A transfer table holds a waiting steel tube on a raised bed. Six cross members form the bed, and three of them carry the cradles in which the tube lies.

Distances are from the member's near end.
- It rests on two lengthwise bearers, 50 mm wide, centred at 25 and 275 mm.
- Its far end, at 700 mm, meets the face of an edge rail 50 mm high, flush on top.
- A cradle, 20 mm thick, stands along its top, centred at 665 mm.
- The cradle brings 250 N at rest, and 500 N when a tube is set down hard.
- Sag at the cradle under 1 mm, so that the gripper finds the tube.
- Indoors, dry. All six are alike: 72 a year.

The cradle lies 390 mm beyond the second bearer, so the member works as an overhanging beam. Ignoring help from the edge rail, which only ties the ends together, 500 N bends a 50 x 50 x 2.5 square tube by Fa²(L + a)/3EI = 0.45 mm, with a = 390, L = 250 and I = 1.7 x 10^5 mm4. The stress at the bearer's edge, 365 mm away, is about 27 MPa.

So sag decides the section, and this tube halves the limit. Its 50 mm height also matches the edge rail, which keeps the tops flush.

S235 tube welds easily to bearers, rail and cradle. The part is sawn square to 700 mm and has no holes. The near end finishes level with the outer face of the first bearer, and the rail covers the far end.

CAD program (FreeCAD, mm):

```python
"""Bed arm."""

import FreeCAD as App
import Part
from FreeCAD import Vector

BED_TUBE = (50, 50, 2.5)
BED_NEAR = -265
BED_FAR = 485


def tube_radius(wall):
    """Outside corner of a cold-formed hollow section, EN 10219."""
    return wall * (2 if wall <= 6 else 2.5)


def rounded_bar(w, h, radius, length):
    """Rectangular bar along X, centred, with its long edges rounded."""
    bar = Part.makeBox(length, w, h, Vector(-length / 2, -w / 2, -h / 2))
    long_edges = [e for e in bar.Edges if abs(e.CenterOfMass.x) < 1e-6]
    return bar.makeFillet(radius, long_edges)


def tube(section, length):
    """Rectangular tube along X, centred."""
    w, h, wall = section
    outside = rounded_bar(w, h, tube_radius(wall), length)
    # the bore runs past both ends
    inside = rounded_bar(w - 2 * wall, h - 2 * wall, tube_radius(wall) - wall, length + 2)
    return outside.cut(inside)


section = BED_TUBE
length = BED_FAR - BED_TUBE[0] - BED_NEAR

result = tube(section, length)
Part.show(result)
```
